Back half of a toy puppy's head; it holds the speaker. Datum: the head's middle, on the seam with the face; x forward, y left, z up, in mm.

- Face: seam at x = 0, outline about 61 × 61, rim 0.85 thick and 1.4 deep. Its screw posts, 1.7 pilots, end at x = 0 at (±13.5, 20.5) and (±21, -14).
- Trunnions: 3.2 across, on the y axis at z = -22, from y = ±12.4 to ±14.5. The face takes their front half. 20 N on the head comes down on the pair.
- Neck: 23.2 across, centred 3.2 behind the trunnions; the head tilts 12° each way on it.
- Ears: soft 7.8 stubs, axes rising 33° outward from the datum in the seam.
- Speaker: 27 across, facing backward, rim at x = -25.2.
- 200,000 a year, white.

Everything this shell holds can be laid in from the seam, so I make it one ABS moulding, 1.75 mm thick, drawn backward.

A 1.2 mm lip enters the face's rim. It stops at the trunnions, where two 1.6 mm ribs with half-round seats close the bearings; seats of 3.4 mm give 0.2 mm of play. The ears sit in half bores of 7.5 mm. The 0.3 mm squeeze on their soft stubs gives the friction that holds a pose.

The screws go in from behind. Wells of 4.3 mm run down to a 1.2 mm floor near the seam, so 8 mm screws reach 6.8 mm into the posts although the head is deep.

The speaker drops into a 27.3 mm ring against a ledge and is glued there, since the ring is 0.3 mm loose and open in front. Nineteen holes of 1.8 mm let the sound out. The neck opening is 24.2 mm wide and reaches 17.6 mm back; at full tilt the neck comes to about 16 mm.

The model, in CadQuery:

```python
"""Rear head shell."""

import math
import cadquery as cq

DRAFT = 0.7  # degrees, on posts, ribs and bores
LEAN = 0.02  # slope with which every skin leaves its seam
RIM, LIP, LIP_PLAY, REVEAL = 0.85, 1.2, 0.08, 0.2  # step joint of head and torso, and the line that it leaves outside
SCREW_HOLE = 2.3
WELL_D = 4.3
TUBE_D = 6.5
WELL_FLOOR = 1.2
RUNNING = 0.2
HEAD_WALL = 1.75
HEAD_REACH = 30
SKULL = ((0, 0, 0), ((32.5, 29.5), 30.6, (30, 30.5)))
JAW = ((0, 0, -12), ((27, 34.5), 26.6, (19.7, 14)))
BROW = ((11, 6.7, 11.2), (14, 14, 14))
MUZZLE = ((28.5, 0, -8.3), (10, 14, (7.6, 8.4)))
CHIN = ((18, 0, -16.4), (11, 15, 9.3))
EYE_AT = (18.5, 18.2, 4.6)
EYE_TILT = 41
EYE_ROLL = 14.5
EYE_R_OUT = 10.7
SOCKET_R = 23
HEAD_SCREWS = [(13.5, 20.5), (-13.5, 20.5), (21, -14), (-21, -14)]
EAR_RISE = 33
EAR_NECK_D = 7.5
THROAT = (-17.6, 12.2, 12.1)  # the opening for the neck: back, front, half width
PIVOT_Z = -22
TRUNNION_D = 3.2
CHEEK_Y = 12.4
CHEEK_T = 1.6
SPEAKER_D = 27
SPEAKER_X = -25.2
SIDES = RIGHT, LEFT = -1, 1
sin, cos, tan = [lambda a, f=f: f(math.radians(a)) for f in (math.sin, math.cos, math.tan)]


def eye_place(side):
    """Origin at the middle of the eye's rim, z forward, x outward."""
    return cq.Plane((EYE_AT[0], side * EYE_AT[1], EYE_AT[2]), (0, side * cos(EYE_ROLL), sin(EYE_ROLL)), (1, 0, 0))


def ear_axis(side):
    """z along the ear's stub, y up."""
    return cq.Plane((0, 0, 0), (-side, 0, 0), (0, side * cos(EAR_RISE), sin(EAR_RISE)))


def posts(points, d, x0, x1, draft=DRAFT):
    """Round bosses or bores that run back from x0 to x1: d at x0, narrowing toward x1 (widening, if draft is negative)."""
    length = x0 - x1
    cones = [
        cq.Solid.makeCone(d / 2, d / 2 - length * tan(draft), length, cq.Vector(x0, y, z), cq.Vector(-1, 0, 0))
        for y, z in points
    ]
    return cq.Workplane(obj=cq.Compound.makeCompound(cones))


def egg(p, centre, radii, plan=2, side=2):
    """Distance of p outside an egg; a radius may be a pair (toward minus, toward plus)."""
    sizes = [r[q > o] if isinstance(r, tuple) else r for q, o, r in zip(p, centre, radii)]
    u, v, w = [abs(q - o) / r + 1e-9 for q, o, r in zip(p, centre, sizes)]
    flat = (u ** plan + v ** plan) ** (1 / plan)
    size = (flat ** side + w ** side) ** (1 / side)
    share = (flat / size) ** (side - 1)
    return (size - 1) / math.hypot(share * (u / flat) ** (plan - 1) / sizes[0], share * (v / flat) ** (plan - 1) / sizes[1], (w / size) ** (side - 1) / sizes[2])


def blend(a, b, width):
    """Two forms run together with a fillet."""
    return min(a, b) - (max(width - abs(a - b), 0) / width) ** 3 * width / 6


SOCKET_OUT = math.sqrt(SOCKET_R ** 2 - EYE_R_OUT ** 2) + 0.2
SOCKET_AT = eye_place(LEFT).toWorldCoords((SOCKET_OUT * sin(EYE_TILT), 0, SOCKET_OUT * cos(EYE_TILT))).toTuple()


def head_form(p):
    p = (p[0], abs(p[1]), p[2])
    skull = blend(blend(egg(p, *SKULL), egg(p, *JAW), 6), egg(p, *BROW), 3)
    dished = -blend(-skull, math.dist(p, SOCKET_AT) - SOCKET_R, 4)
    return blend(dished, blend(egg(p, *MUZZLE), egg(p, *CHIN), 3), 10.5)


def ring(rise, spokes, inset=0, past=0):
    """Where rays from the middle of the seam, rising backward by that angle, meet the head; inset goes inside it."""
    points = []
    for k in range(spokes):
        a = -HEAD_REACH * cos(rise) * sin(360 * k / spokes)
        b = -HEAD_REACH * cos(rise) * cos(360 * k / spokes)
        c = (HEAD_REACH + past) * sin(rise)
        near, far = 0.1, 2.1
        for _ in range(22):
            t = (near + far) / 2
            high = c * t - past
            inside = head_form((-max(high, 0), a * t, b * t)) + LEAN * high + inset < 0
            near, far = (t, far) if inside else (near, t)
        points.append((past - c * t, a * t, b * t))
    return points


def loop(points):
    spline = cq.Edge.makeSpline([cq.Vector(*p) for p in points], periodic=True, parameters=list(range(len(points) + 1)))
    return cq.Wire.assembleEdges([spline])


def nape_skin(inset=0, past=0, rings=12, spokes=40):
    """The rear half of the head; it starts past the seam, if it is the room of a shell."""
    rows = [ring(88.5 * k / rings, spokes, inset, past) for k in range(rings + 1)]
    crown = sum(p[0] for p in rows[-1]) / spokes
    rows[-1] = [(crown, y, z) for _, y, z in rows[-1]]
    return cq.Workplane(obj=cq.Solid.makeLoft([loop(row) for row in rows]))


def step(inset, x0, x1):
    """The outline at the seam as a low prism: a lip, or the rebate for one."""
    outline = cq.Face.makeFromWires(loop([(x0, y, z) for _, y, z in ring(0, 48, inset)]))
    return cq.Workplane(obj=cq.Solid.extrudeLinear(outline, cq.Vector(x1 - x0, 0, 0)))


def throat():
    """The opening in which the neck stands as the head tilts."""
    back, front, half = THROAT
    return (
        cq.Workplane("XY", origin=((back + front) / 2, 0, -45))
        .slot2D(front - back, 2 * half)
        .extrude(45 + PIVOT_Z - 1)
    )


def ear_hole(side):
    """The half bore in the seam; it runs straight on through the lip, toward the other shell."""
    start = cq.Workplane(ear_axis(side)).workplane(offset=25)
    bore = start.circle(EAR_NECK_D / 2).extrude(20)
    slot = cq.Workplane(ear_axis(side)).workplane(offset=25).center(-side * 1.5, 0).rect(3, EAR_NECK_D).extrude(20)
    return bore.union(slot)


def cheeks():
    """The two ribs whose half seats take the trunnions."""
    length = 30
    spread = 2 * length * tan(DRAFT)
    bottom, top = -40, PIVOT_Z + 4
    return (
        cq.Workplane("YZ", origin=(-length, 0, (bottom + top) / 2))
        .pushPoints([(side * (CHEEK_Y + CHEEK_T / 2), 0) for side in SIDES])
        .rect(CHEEK_T + spread, top - bottom + spread)
        .extrude(length, taper=DRAFT)
    )


def trunnion_seats():
    return (
        cq.Workplane("XZ", origin=(0, 0, PIVOT_Z))
        .circle((TRUNNION_D + RUNNING) / 2)
        .extrude(CHEEK_Y + 3, both=True)
    )


inside = (
    cheeks()
    .union(posts(HEAD_SCREWS, TUBE_D, 0, -26, -DRAFT))
    .union(posts([(0, 0)], SPEAKER_D + 2.7, SPEAKER_X + 2, -32, -DRAFT))  # speaker seat
    .cut(cq.Workplane("YZ", origin=(SPEAKER_X, 0, 0)).circle((SPEAKER_D + 0.3) / 2).extrude(3))
    .cut(posts([(0, 0)], SPEAKER_D - 2, SPEAKER_X, -33))
)

screw_holes = cq.Workplane("YZ", origin=(1, 0, 0)).pushPoints(HEAD_SCREWS).circle(SCREW_HOLE / 2).extrude(-4)

cheek_gap = cq.Workplane("XY", origin=(0, 0, -40)).box(
    3, 2 * (CHEEK_Y + CHEEK_T + 0.5), PIVOT_Z + 40, centered=(False, True, False)
)

sound_holes = (
    cq.Workplane("YZ", origin=(-27, 0, 0))
    .circle(0.9)
    .polarArray(3.8, 0, 360, 6)
    .circle(0.9)
    .polarArray(7.6, 15, 360, 12)
    .circle(0.9)
    .extrude(-7)
)

shell = (
    nape_skin(0, -REVEAL)
    .union(step(RIM + LIP_PLAY, LIP, -1))
    .cut(nape_skin(HEAD_WALL, LIP + 1).cut(inside))
    .cut(posts(HEAD_SCREWS, WELL_D, -WELL_FLOOR, -30, -DRAFT))
    .cut(screw_holes)
    .cut(throat())
    .cut(trunnion_seats())
    .cut(ear_hole(RIGHT))
    .cut(ear_hole(LEFT))
    .cut(cheek_gap)  # no lip at the cheeks
    .cut(sound_holes)
)

result = shell
```
